A pinion sits on a motor shaft and has to be held against the shaft's collar. Its 19 mm bore is open at the end, and the shaft stops 15 mm inside it. An M6 socket screw, with a 10 mm head, goes into the shaft and has to pull on the pinion's end face.

I need the part that goes under the screw's head and bridges that bore. The bore's edge is broken by 0.4 mm. The pinion's end face is flat out to the tooth roots at 35 mm diameter, except where the bore's keyway opens in it, 6 mm wide and reaching 12.3 mm from the axis. The teeth must stay free. There is about 18 mm of room beyond that face.

The screw is tightened to 9 N m, which is about 7.5 kN. It runs in gear oil. Quantity: 600 a year.

A standard M6 washer is smaller than the 19 mm bore and would fall in. This one is 25 mm across, so it bears on a ring about 2.6 mm wide round the bore and stays 5 mm inside the tooth roots. The keyway takes 6 mm out of that ring's 70 mm length, and the rest carries about 45 MPa, which is little for steel.

Because it bridges a hole, bending sets the thickness. The screw pushes at about 4.2 mm radius and the pinion pushes back at about 11.2. That puts 7,500 × 7 / 2π = 8,400 N mm into each side of the ring. At 5 mm thick the section modulus there is 38 mm³ and the stress 220 MPa, which S355 takes. At 3 mm it would be 600 MPa, and the washer would dish and let the screw go slack.

It is a plain disc with a 6.6 mm hole, laser cut from plate. In oil it needs no coating.

The part in CadQuery (millimetres):

```python
"""End washer."""

import cadquery as cq

CLEAR = {3: 3.4, 4: 4.5, 5: 5.5, 6: 6.6, 8: 9, 10: 11, 16: 18}
END_WASHER = (25, 5)

diameter, thickness = END_WASHER

result = (
    cq.Workplane("XY")
    .circle(diameter / 2)
    .circle(CLEAR[6] / 2)
    .extrude(thickness)
)
```
